- Two collars guide a mixer's clamp plate on its posts, and each holds a locking knob. That makes 2,000 a year.
- Datum: the upper face of the 4 mm aluminium plate, on the post's axis. The plate has a 23 mm hole there, and four 3.4 mm holes on a 35 mm circle for M3 screws from below.
- The post is 21.85 mm thick. PTFE-lined bushes, 22 mm inside, 25 mm outside and 15 mm long, run on it.
- The knob's M6 stud points at the post, 24 mm above the plate. Tightened to 1.5 N m, it presses with about 1.5 / (0.2 x 0.006) = 1,250 N.
- Room: the knob comes within 30.5 mm of the axis, and the taller post ends 50 mm above the raised plate.
- The taller post has a groove, 19 mm across its floor and 16 mm wide, with 0.3 mm chamfers. It starts 21 mm above the raised plate, and the knob's stud runs in it while the plate is swung aside. The shorter post ends 13 mm below the raised plate.
- The plate, about 14 N, is lifted at its front edge, 92 mm from the line of the posts. Swung aside, it hangs from one collar, its centre 179 mm off.
- Wiped with 70% ethanol.

Lifting the plate by its front edge cocks the collars, and they must not jam. With a bush at each end of a 47 mm collar, the bushes' centres are 32 mm apart. With both collars on their posts, the plate slides as long as friction stays below 32 / (2 x 92) = 0.17. Over the last 13 mm of the lift, only the collar on the taller post guides it. A hand at the middle of the front edge then pulls 201 mm from that post's axis, and the limit falls to 32 / (2 x 201) = 0.08. A PTFE lining at about 0.05 is under both. Lightly loaded it can rub more, so this has to be tested, right up to the top of the lift. With the plate swung aside, each bush carries 14 x 179 / 32 = 78 N.

With a 16 mm groove, the collar on the taller post can still catch. When the plate is 11 mm short of fully raised, the 15 mm upper bush lies wholly in the post's 16 mm groove, and the other collar has left its post. The lower bush alone lets the collar lean by 0.15 / 15 = 0.01. That moves the upper bush's rim 39.5 x 0.01 = 0.4 mm sideways, more than the 0.075 mm of play and the 0.3 mm chamfer let past the groove's upper edge. The post's designer is therefore asked to narrow the groove to 12 mm before posts are made, with its lower edge left where it is, so that the bush always bridges it. When the bush's rim reaches the upper edge, its lower end is then still 3 mm down on the post below the groove. The collar leans by no more than 0.15 / 35 = 0.0043, which puts the rim 12 x 0.0043 = 0.05 mm beyond the play, and the chamfer takes that. The 6 mm stud keeps 6 mm of room in the groove, and the collar stays the same.

The bushes leave 17 mm free between them, and the knob's stud passes there to reach the post.

An outside of 44 mm round the 25 mm bore gives a 9.5 mm wall. The M6 thread runs through all of it, so 1,250 N shears the aluminium at about 1,250 / (3.14 x 6 x 9.5 / 2) = 14 MPa. The wall also holds four M3 threads, 10 mm deep, with at least 3 mm of metal on either side.

Aluminium keeps the lifted weight low. Outside and bore are turned in one chucking, the threads follow in a jig, and anodising protects the surface.

CAD program (build123d, mm):

```python
"""Collar."""

from functools import cache
from math import cos, radians, sin
from build123d import *

PITCH = {3: 0.5, 4: 0.7, 5: 0.8, 6: 1, 10: 1.5}  # ISO coarse threads
EDGE = 0.5  # chamfer on turned pieces
COLLAR_D, COLLAR_H, COLLAR_PCD, KNOB_UP = 44, 47, 35, 24
BUSH_D = 25
COLLAR_TAP = 10
UP = (Align.CENTER, Align.CENTER, Align.MIN)


def ring_of(pcd, count, start=0):
    return [(pcd / 2 * cos(a := radians(start + 360 * k / count)), pcd / 2 * sin(a)) for k in range(count)]


COLLAR_SCREWS = ring_of(COLLAR_PCD, 4, 45)


def drill_depth(size, depth):
    return depth + 2 * PITCH[size]


@cache
def blind_thread(size, depth):
    """The room of a blind tapped hole, from z = 0 down."""
    core, floor = (size - PITCH[size]) / 2, drill_depth(size, depth)
    with BuildPart() as hole:
        with BuildSketch(Plane.XZ):
            Polygon((0, 0), (0, -floor - 0.6 * core), (core, -floor), (core, -depth), (size / 2, -depth), (size / 2, 0), align=None)
        revolve(axis=Axis.Z)
    return hole.part


with BuildPart() as collar:
    Cylinder(COLLAR_D / 2, COLLAR_H, align=UP)
    Hole(BUSH_D / 2)  # H7, takes a PTFE-lined bush at each end
    chamfer(collar.edges().filter_by(GeomType.CIRCLE), EDGE)
    with Locations(Location((0, 0, KNOB_UP), (0, 90, 0))):
        Cylinder(6 / 2, COLLAR_D, align=UP, mode=Mode.SUBTRACT)
    with Locations(COLLAR_SCREWS):
        add(blind_thread(3, COLLAR_TAP), rotation=(180, 0, 0), mode=Mode.SUBTRACT)

result = collar.part
```
